- Datum: midway between four frame posts; x forward, mm. The part closes the frame of a service robot and carries its neck, handle bracket and screen support.
- Posts below: two M5 screws each, at (±70 and ±90, ±135).
- Neck and handle bracket on top, screwed from below: M5 at (−121.5 and −54.5, ±76.5). A 50 pipe passes at (−88, 0), leads at (−88, 52) in a 20 hole.
- Screen support: M5 from above at (−6 and 124, ±45); its lead needs a 26 hole at (57, 0).
- Cover rib: M4 from above at (±35, ±138). Antennas: M6 studs at (122, ±76).
- Load: a 200 N forward push on the handle, which brings 16 N m through the neck screws.
- Cover inside: x ±185, y ±178, a rounded square.
- Indoors, some mist. Yearly need: 200.

Everything here screws to one level, so a flat plate does it, laser-cut and then drilled, tapped and countersunk in a jig. The critical section runs across the pipe hole. Of 296 mm of width, the pipe, the leads and two post screws leave 197 mm. In 5 mm plate that is 822 mm³, and 16 N m gives about 20 MPa. Thinner plate would carry that, but the M5 and M6 threads want the depth. This is among the highest parts of the frame, so I choose 6061-T6: about a third of the mass of steel, and no plating. The outline is 290 × 296 mm, with room for the outermost screws. Its corners are rounded to 35 mm, because square ones would touch the cover. The pipe hole is 56 mm, 3 mm clear all round.

CAD program (FreeCAD, mm):

```python
"""Top deck. The origin is on its top face, 10 mm behind the brief's datum, so every x here is 10 more than in the brief."""

import FreeCAD as App
import Part
from FreeCAD import Vector

SCREEN_X = 67
NECK_X = -78
NECK_PORT = (33.5, 76.5)
PLATE = 5
POST_CELL = 10
UPPER_POST_AT = (80, 135)
FRAME_X = 10
TOP_DECK = (290, 296)
UPPER_RIB_SCREWS = [(FRAME_X + x, y) for x in (-35, 35) for y in (-138, 138)]
GROMMET_HOLE = 26
NECK_WAY, SCREEN_WAY = (NECK_X, 52), 20
ANTENNA_AT = [(132, -76), (132, 76)]
SADDLE_X = (20, 118)
PIPE_D = 50
CLEAR = {3: 3.4, 4: 4.5, 5: 5.5, 6: 6.6}  # clearance holes
SINK = {3: 6.8, 5: 11.3}  # countersinks for ISO 10642


def four(x, y, about=(0, 0)):
    return [(about[0] + i * x, about[1] + k * y) for i in (1, -1) for k in (1, -1)]


def punch(points, d):
    """Round holes through the plate, as a list of cylinders to cut."""
    return [Part.makeCylinder(d / 2, PLATE + 2, Vector(x, y, -PLATE - 1)) for x, y in points]


def sink(places, size):
    depth = (SINK[size] - CLEAR[size]) / 2
    return [Part.makeCone(CLEAR[size] / 2, SINK[size] / 2, depth, Vector(x, y, -depth)) for x, y in places]


def post_screws(at, x=0):
    return [(p[0] + k * POST_CELL, p[1]) for p in four(*at, (x, 0)) for k in (1, -1)]


SADDLE_SCREWS = [(x, y) for x in (SADDLE_X[0] - 16, SADDLE_X[1] + 16) for y in (-45, 45)]


def neck_holes():
    return (
        punch(four(*NECK_PORT, (NECK_X, 0)), CLEAR[5])
        + punch([(NECK_X, 0)], PIPE_D + 6)
        + punch([NECK_WAY], SCREEN_WAY)
    )


sunk = post_screws(UPPER_POST_AT, FRAME_X)
length, width = TOP_DECK
part = Part.makeBox(length, width, PLATE, Vector(FRAME_X - length / 2, -width / 2, -PLATE))
part = part.makeFillet(35, [e for e in part.Edges if e.BoundBox.ZLength > PLATE / 2])

holes = neck_holes()
holes += punch(sunk, CLEAR[5])
holes += punch(UPPER_RIB_SCREWS, 4)
holes += punch(SADDLE_SCREWS, 5)
holes += punch(ANTENNA_AT, 6)
holes += punch([(SCREEN_X, 0)], GROMMET_HOLE)
part = part.cut(holes)
part = part.cut(sink(sunk, 5))

result = part
Part.show(result)
```
